A drone's cargo basket needs two long sides, each with half the floor. Datum: middle of the floor's underside, x lengthwise, z up.

- The opposite half meets this one at y = 0, over a keel 25 mm wide.
- End panels, 1.5 mm thick, stand inside both ends, with their outer faces at x = ±335 mm.
- A hook channel runs under the floor from y = 132 to 146 mm and carries the basket.

Boxes up to 550 × 250 × 280 mm go in from above. The legs leave 175 mm from the centre plane to each side, and bars pass at z = 438 mm. At full thrust the cargo presses on this half with 296 N. The crew also carries the full basket by its long sides, 300 N of it cargo, with gloves on. Every gram costs flight time. 600 pieces a year.

Wall, floor and rim come from one blank of 1.5 mm 5052-H32. This alloy folds without cracking and welds well to the keel and end panels. Laser cutting and two bends need no tooling.

Only the hooks carry the basket, and the keel sags with the floor. So the floor is reckoned as if it spanned the 264 mm from hook to hook without the keel's help. Both halves together bear 592 N: 592 × 264 / 8 gives 19.5 N m, and over 670 mm of sheet that is 78 MPa. 5052-H32 yields at about 190 MPa, and at about 90 MPa where welding has annealed it, so the floor holds. The floor stays whole, so that small goods can't fall through.

The wall is 335 mm high and stands 165 mm from the centre, 10 mm clear of the legs. Its top edge is turned in by 15 mm, which stiffens it and spares hands a cut edge. A 152 × 56 mm hole below the rim takes a gloved hand. The hand lifts on the hole's upper edge, and a bare cut edge, 1.5 mm thick, would press into the fingers with 150 N of cargo. So an EPDM edge trim for 1.5 mm sheet, 375 mm long, lines the hole and spreads this load over a width of 6 mm. It covers the edge by 2 mm, which leaves the hand 148 × 52 mm, and stands out 2.3 mm from the wall, still 7.7 mm clear of the legs. It weighs about 20 g. It is pushed on after welding and painting, with its joint at the bottom of the hole, away from the fingers. Three columns of 11 mm slots take out metal where the wall carries little. With the hand hole they remove about a quarter of it, 0.23 kg.

CAD program (FreeCAD, mm):

```python
"""Basket half. One long wall with its rim, and half of the floor."""

import math
import FreeCAD as App
import Part
from FreeCAD import Vector

BASKET_L = 670
BASKET_W = 330
BASKET_H = 335
BASKET_T = 1.5
BASKET_R = 3
SLOT_H, SLOT_R, SLOT_FIRST, SLOT_PITCH, SLOT_ROWS, SLOT_ROWS_MIDDLE = 11, 3, 44, 21.2, 13, 9
SIDE_SLOT_L = 130
SIDE_SLOT_X = 215
SIDE_COLUMNS = [(-SIDE_SLOT_X, SLOT_ROWS), (0, SLOT_ROWS_MIDDLE), (SIDE_SLOT_X, SLOT_ROWS)]
HAND_HOLE, HAND_HOLE_Z, HAND_HOLE_R = (152, 56), 273, 24  # cut size; a rubber edge trim is pushed on after painting
RIM_W = 15

YZ = App.Placement(Vector(0, 0, 0), App.Rotation(Vector(1, 1, 1), 120))
XZ = App.Placement(Vector(0, 0, 0), App.Rotation(Vector(1, 0, 0), 90))


def outline(corners):
    """A flat face through corners (x, y) or (x, y, radius)."""
    spots, ends = [Vector(c[0], c[1], 0) for c in corners], []
    for k, corner in enumerate(corners):
        here, radius = spots[k], corner[2] if len(corner) > 2 else 0
        if not radius:
            ends.append((here,))
            continue
        back = (spots[k - 1] - here).normalize()
        on = (spots[(k + 1) % len(spots)] - here).normalize()
        half = back.getAngle(on) / 2
        reach = radius / math.tan(half)
        middle = (back + on).normalize() * (radius * (1 / math.sin(half) - 1))
        ends.append((here + back * reach, here + middle, here + on * reach))
    edges = []
    for end, following in zip(ends, ends[1:] + ends[:1]):
        if len(end) == 3:
            edges.append(Part.Arc(*end).toShape())
        if (following[0] - end[-1]).Length > 1e-6:
            edges.append(Part.LineSegment(end[-1], following[0]).toShape())
    return Part.Face(Part.Wire(edges))


def rectangle(x0, x1, y0, y1, radius=0):
    return [(x0, y0, radius), (x1, y0, radius), (x1, y1, radius), (x0, y1, radius)]


def slots(length, columns):
    """Columns of slots: (place, rows) each."""
    faces = []
    for x, rows in columns:
        for k in range(rows):
            z = SLOT_FIRST + k * SLOT_PITCH
            faces.append(outline(rectangle(x - length / 2, x + length / 2, z - SLOT_H / 2, z + SLOT_H / 2, SLOT_R)))
    return faces


def side_openings():
    w, h = HAND_HOLE
    hand = outline(rectangle(-w / 2, w / 2, HAND_HOLE_Z - h / 2, HAND_HOLE_Z + h / 2, HAND_HOLE_R))
    return slots(SIDE_SLOT_L, SIDE_COLUMNS) + [hand]


y, t, top, r = BASKET_W / 2, BASKET_T, BASKET_H, BASKET_R
profile = outline([(0, 0), (y, 0, r + t), (y, top, r + t), (y - RIM_W, top), (y - RIM_W, top - t), (y - t, top - t, r), (y - t, t, r), (0, t)])
half = profile.transformed(YZ.toMatrix()).extrude(Vector(BASKET_L, 0, 0))
half.translate(Vector(-BASKET_L / 2, 0, 0))
half = half.cut([face.transformed(XZ.toMatrix()).extrude(Vector(0, BASKET_W, 0)) for face in side_openings()])

result = half
Part.show(result)
```
